This is the body of a 15 kg track-guided welding carriage, 3,000 a year. Datum: x from the centreline, y forward, z up from the plate, in mm.

- Drive unit, from below: four M6 at x ±50, y 92 and 153, on faces at z 96.5; 4 mm dowels at (−50, 74) and (50, 138).
- Drive wheels: 88 diameter, 24 wide, at x ±84, y 122, z 54.
- Rear forks: M8 at x ±84, y −102, face z 73; 4 mm pins at y −138. Wheels: 58 diameter, at y −150, z 39.
- Post foot: 62 diameter, at y 125 on a deck at z 112; a spigot of 32 diameter enters the deck by 4.5; three M6 on radius 23.5; moment 30 N m.
- Control panel: M4 at x ±79, y −118 and −12; its fittings hang 32 deep.
- Clutch spindle: 10 diameter, at (−26, 54). Its lever's gate plate lies on the deck: two M3 at (−33.7, 5.1) and (−55.8, 14.5).
- Handle: M6 at x ±50, z 76, on the rear wall; 310 N pull.
- Bottom cover: M4 through the sides at y −33 and 62, z 56.
- Protective earth of the 220 V supply: M4 from below at (68, 12), on a bare metal face at z 96.5.
- A transformer inside needs air. Spatter and dust outside.

So many faces and bosses on one shell call for a casting, and 3,000 a year justifies a die. I use A380 with 3.5 mm walls and 1.5° of outside draft.

Bosses hang from the deck to meet the drive and the forks. Their pads have 0.5 mm of stock and are faced, so the drive sits level. Under the post the deck thickens to 5.5 mm, and ribs run from there across to two lengthwise ones, to spread its moment. The shoulders clear the drive wheels by nearly 3 mm, and round-ended hoods cover the rear ones.

A window of 144 × 100 mm lets the panel's fittings hang inside. Seven upright slots in the rear wall, 7 × 30 mm, cool the transformer; a slide in the die forms them. Inside pads meet the cover only at its screws. The nose is closed on top. Nothing listed above needs a hole there, and one would face up, so spatter and dust would fall through into the housing.

The model, in FreeCAD:

```python
"""Housing."""

import FreeCAD as App
import Part
from FreeCAD import Vector
from math import cos, radians, sin, tan

X, Y, Z = Vector(1, 0, 0), Vector(0, 1, 0), Vector(0, 0, 1)
DOWN = Vector(0, 0, -1)
SIDES = (-1, 1)
PITCH = {3: 0.5, 4: 0.7, 5: 0.8, 6: 1, 8: 1.25, 10: 1.5}  # ISO metric coarse
DRILL_POINT = 140


def polar(radius, angle):
    return radius * cos(radians(angle)), radius * sin(radians(angle))


def pos(x, y, z):
    return App.Placement(Vector(x, y, z), App.Rotation())


def rot(axis, angle):
    return App.Placement(Vector(), App.Rotation(axis, angle))


GAUGE = 168
REAR_Y = -150
CASTER_TRAIL = 48
CASTER_TOP = 73
CASTER_Y = REAR_Y + CASTER_TRAIL
CASTER_PIN = 12  # ahead of the wheel: it sets the fork straight
CASE_TOP = 92
GASKET, LID_THICK = 0.5, 4
LID_Z = CASE_TOP + GASKET
LID_TOP = LID_Z + LID_THICK
MOUNT_POINTS = [(s * 50, y) for y in (92, 153) for s in SIDES]
DOWEL_POINTS = [(-50, 74), (50, 138)]
CLUTCH_X = -26
CLUTCH_Y = 54
GATE_ANGLE = 247
GATE_SCREWS = [(48, s * 12) for s in SIDES]
WIDTH, BODY_REAR, BODY_FRONT, RIM, SHOULDER = 210, -160, 180, 24, 106
DECK, DECK_WIDTH, DECK_REAR, DECK_FRONT = 112, 178, -162, 176
NOSE_WIDTH, NOSE_FRONT = 146, 220
HOOD_WIDTH, HOOD_REAR, HOOD_TOP, HOOD_SKIRT = 36, -181, 86, 74
WALL, DRAFT = 3.5, 1.5
VENTS, VENT_PITCH, VENT_WIDTH, VENT_HEIGHT, VENT_Z = 7, 12.5, 7, 30, 58
PANEL_Y = -65
PANEL_POINTS = [(a * 79, PANEL_Y + b * 53) for a in SIDES for b in SIDES]
EARTH_POINT = (68, 12)
COVER_PLAY = 1  # a side; only the springy ends of its flanges touch the housing, on pads
SIDE_SCREWS, SIDE_SCREW_RISE = (-33, 62), 32
HANDLE_SPAN = 124
HANDLE_RISE = 52
ARM_THICK = 3
ARM_SCREW = 15
POST_Y = 125
POST_SPIGOT = 32
POST_FOOT_D = 62
POST_POINTS = [polar(23.5, a) for a in (90, 210, 330)]
SIDE_WALLS = {s: rot(Z, 90 - s * 90) * pos(WIDTH / 2, 0, RIM) * rot(Y, -DRAFT) * pos(0, 0, SIDE_SCREW_RISE) * rot(Y, 90) for s in SIDES}
SIDE_PLACES = {s: [pos(0, y, 0) * SIDE_WALLS[s] for y in SIDE_SCREWS] for s in SIDES}
REAR_WALL = pos(0, DECK_REAR, RIM) * rot(X, -DRAFT) * pos(0, 0, HANDLE_RISE)
FROM_Y = rot(X, 90)
HANDLE_PLACES = [REAR_WALL * pos(s * (HANDLE_SPAN / 2 + ARM_THICK - ARM_SCREW), 0, 0) * FROM_Y for s in SIDES]
GATE = pos(CLUTCH_X, CLUTCH_Y, DECK) * rot(Z, GATE_ANGLE)


def outline(arcs):
    """A closed wire of arcs and the lines between them."""
    edges = []
    for arc, following in zip(arcs, arcs[1:] + arcs[:1]):
        edges += [arc, Part.makeLine(arc.Vertexes[-1].Point, following.Vertexes[0].Point)]
    return Part.Wire(edges)


def oblong(u0, u1, v0, v1, radius, z):
    if not radius:
        return Part.makePolygon([Vector(u, v, z) for u, v in ((u0, v0), (u1, v0), (u1, v1), (u0, v1), (u0, v0))])
    a0, a1, b0, b1 = u0 + radius, u1 - radius, v0 + radius, v1 - radius
    centres = [(a1, b1), (a0, b1), (a0, b0), (a1, b0)]
    return outline([Part.makeCircle(radius, Vector(u, v, z), Z, 90 * i, 90 * i + 90) for i, (u, v) in enumerate(centres)])


def slot(u, v, height, width, z):
    half = (height - width) / 2
    return outline([Part.makeCircle(width / 2, Vector(u, v + half, z), Z, 0, 180),
                    Part.makeCircle(width / 2, Vector(u, v - half, z), Z, 180, 360)])


def block_of(u0, u1, v0, v1, radius, z, rise, draft=DRAFT):
    """An oblong block that narrows by its draft from z on."""
    t = abs(rise) * tan(radians(draft))
    end = oblong(u0 + t, u1 - t, v0 + t, v1 - t, radius - t if radius else 0, z + rise)
    return Part.makeLoft([oblong(u0, u1, v0, v1, radius, z), end], True, True)


def taper(d, tip, root, x, y, draft=2):
    """A cast boss or core pin, d across at its tip."""
    length = abs(root - tip)
    return Part.makeCone(d / 2, d / 2 + length * tan(radians(draft)), length, Vector(x, y, tip), Z if root > tip else DOWN)


def bore(at, along, d, depth, kind="drill", thread=0, lead=0):
    drill = {8: 6.8}.get(d, d - PITCH[d]) if kind == "tap" else d
    r, full = d / 2, thread or depth
    tip = 0 if kind in ("flat", "seat") else drill / 2 / tan(radians(DRILL_POINT / 2))
    mouth = [(r + lead, 0), (r, lead)] if lead else [(r, 0)]
    step = [(drill / 2, full), (drill / 2, depth)] if depth > full else []
    corners = [(0, 0), *mouth, (r, full), *step, (0, depth + tip), (0, 0)]
    profile = Part.Face(Part.makePolygon([Vector(u, 0, v) for u, v in corners]))
    place = App.Placement(at, App.Rotation(Z, along))
    return profile.revolve(Vector(), Z, 360).transformed(place.toMatrix())


def housing_form(inset=0):
    """The housing's skin, or with an inset the room inside it."""
    parts = []
    for half, rear, front, top, rear_r, front_r, side_r in ((WIDTH / 2, BODY_REAR, BODY_FRONT, SHOULDER, 24, 14, 12),
                                                            (DECK_WIDTH / 2, DECK_REAR, DECK_FRONT, DECK, 28, 6, 3)):
        block = block_of(inset - half, half - inset, rear + inset, front - inset, 0, RIM, top - inset - RIM)
        for end, radius in ((min, rear_r), (max, front_r)):
            across = [e for e in block.Edges if e.BoundBox.ZMin > top - inset - 0.01 and e.BoundBox.XLength > half]
            block = block.makeFillet(radius - inset, [end(across, key=lambda e: e.CenterOfMass.y)])
        sides = [e for e in block.Edges if abs(e.CenterOfMass.x) > half / 2 and e.CenterOfMass.z > RIM + 1]
        parts.append(block.makeFillet(max(side_r - inset, 1), sides))
    for x, half, rear, front, top, corner, edge in ((0, NOSE_WIDTH / 2, 130, NOSE_FRONT, DECK, 20, 5),
                                                    *((s * GAUGE / 2, HOOD_WIDTH / 2, HOOD_REAR, -120, HOOD_TOP, 15, 6) for s in SIDES)):
        bulge = block_of(x - half + inset, x + half - inset, rear + inset, front - inset, corner - inset, RIM, top - inset - RIM)
        parts.append(bulge.makeFillet(edge - inset, [e for e in bulge.Edges if e.BoundBox.ZMin > top - inset - 0.01]))
    return parts[0].multiFuse(parts[1:]).removeSplitter()


GATE_POINTS = [tuple(GATE.multVec(Vector(x, y, 0)))[:2] for x, y in GATE_SCREWS]
CEILING = DECK - WALL
POST_PAD = CEILING - 2


def housing_core():
    """The room under the deck, less its bosses and ribs, with the openings for the casters."""
    core = housing_form(WALL)
    openings = [block_of(s * 89 - 25, s * 89 + 25, HOOD_REAR - 8, -142, 4, RIM, HOOD_SKIRT - RIM) for s in SIDES]
    core = core.multiFuse(openings).removeSplitter()
    root = CEILING + 0.5
    bosses = [*((p, 12, LID_TOP - 0.5) for p in MOUNT_POINTS), *((p, 8, 103) for p in PANEL_POINTS), *((p, 7, 105) for p in GATE_POINTS),
              *((p, 9, LID_TOP - 0.5) for p in (EARTH_POINT, *DOWEL_POINTS)), ((CLUTCH_X, CLUTCH_Y), 18, 104), ((0, POST_Y), POST_FOOT_D, POST_PAD)]
    solids = [taper(d, tip, root, x, y, 3) for (x, y), d, tip in bosses]
    for s in SIDES:
        solids.append(taper(15, CASTER_TOP - 0.5, root, s * GAUGE / 2, CASTER_Y, 1.2))
        solids.append(taper(9, CASTER_TOP - 0.5, root, s * GAUGE / 2, REAR_Y + CASTER_PIN, 1.2))
        for place in SIDE_PLACES[s]:  # pads for the cover, with a ramp below
            pad = [(20, 0), (20, 0.5 - WALL), (8, -WALL - COVER_PLAY), (-50, -WALL - COVER_PLAY), (-50, 0), (20, 0)]
            face = Part.Face(Part.makePolygon([Vector(u, -8, v) for u, v in pad]))
            solids.append(face.extrude(Vector(0, 16, 0)).transformed(place.toMatrix()))
        solids.append(block_of(s * 50 - 1.8, s * 50 + 1.8, 22, 174, 1, root, -6.5, 4))
        solids.append(block_of(s * 54 - 25, s * 54 + 25, POST_Y - 1.8, POST_Y + 1.8, 1, root, -6.5, 4))
    for solid in solids:
        core = core.cut(solid)
    pins = [taper(4.8, CASTER_TOP + 30, CASTER_TOP - 1, s * GAUGE / 2, CASTER_Y, 1.5) for s in SIDES]
    return core.multiFuse(pins).removeSplitter()


def housing_windows():
    """What the die's upper half opens in the deck."""
    return [
        block_of(-72, 72, PANEL_Y - 50, PANEL_Y + 50, 10, DECK + 1, -WALL - 1, 3),
        taper(POST_SPIGOT - 2, POST_PAD, DECK + 1, 0, POST_Y, 3),
        taper(8, 104, DECK + 1, CLUTCH_X, CLUTCH_Y, 3),
        *(taper(3.2, LID_TOP - 0.5, DECK + 1, x, y, 2.5) for x, y in MOUNT_POINTS),
    ]


def housing_vents():
    vents = []
    place = pos(0, DECK_REAR, 0) * FROM_Y
    t = 2 * 6 * tan(radians(3))
    for i in range(VENTS):
        x = (i - (VENTS - 1) / 2) * VENT_PITCH
        vent = Part.makeLoft([slot(x, VENT_Z, VENT_HEIGHT, VENT_WIDTH, 0),
                              slot(x, VENT_Z, VENT_HEIGHT - t, VENT_WIDTH - t, -6)], True, True)
        vents.append(vent.transformed(place.toMatrix()))
    return vents


HOUSING_PADS = [*((x, y, LID_TOP) for x, y in (*MOUNT_POINTS, *DOWEL_POINTS, EARTH_POINT)),
                *((s * GAUGE / 2, y, CASTER_TOP) for s in SIDES for y in (CASTER_Y, REAR_Y + CASTER_PIN))]
HOUSING_UNDER_BORES = [
    *(bore(Vector(x, y, z - 1), Z, 18, 1, "flat") for x, y, z in HOUSING_PADS),
    *(bore(Vector(s * GAUGE / 2, CASTER_Y, CASTER_TOP), Z, 8, 23, "tap", 18) for s in SIDES),
    *(bore(Vector(s * GAUGE / 2, REAR_Y + CASTER_PIN, CASTER_TOP), Z, 4, 9, lead=0.3) for s in SIDES),
    *(bore(Vector(x, y, LID_TOP), Z, 4.1, 5, lead=0.5) for x, y in DOWEL_POINTS),  # the lid's dowels set the drive square
]
HOUSING_DECK_BORES = [
    *(bore(Vector(x, y, DECK), DOWN, 6, 20, "tap", 18, 0.3) for x, y in MOUNT_POINTS),
    *(bore(Vector(x, y, DECK), DOWN, 4, 12.5, "tap", 11, 0.3) for x, y in PANEL_POINTS),
    *(bore(Vector(x, y, DECK), DOWN, 3, 10, "tap", 8.5, 0.3) for x, y in GATE_POINTS),
    *(bore(Vector(x, POST_Y + y, DECK), DOWN, 6.6, 6.5) for x, y in POST_POINTS),
    bore(Vector(CLUTCH_X, CLUTCH_Y, DECK), DOWN, 10.5, 9, lead=0.5),
    bore(Vector(0, POST_Y, DECK), DOWN, POST_SPIGOT + 0.2, 6.5, "seat", lead=0.5),
]
EARTH_BORE = bore(Vector(*EARTH_POINT, LID_TOP), Z, 4, 11, "tap", 9)
HOUSING_BORES = [*HOUSING_UNDER_BORES, *HOUSING_DECK_BORES, EARTH_BORE]
HOUSING_WALL_BORES = [
    *(bore(p.multVec(Vector(0, 0, 0.5)), p.Rotation.multVec(DOWN), 4.5, 6) for s in SIDES for p in SIDE_PLACES[s]),
    *(bore(p.multVec(Vector(0, 0, 0.5)), p.Rotation.multVec(DOWN), 6.6, 6) for p in HANDLE_PLACES),
]

housing = housing_form().cut(housing_core())
for tool in housing_windows() + housing_vents() + HOUSING_BORES + HOUSING_WALL_BORES:
    housing = housing.cut(tool)

result = housing.removeSplitter()
Part.show(result)
```
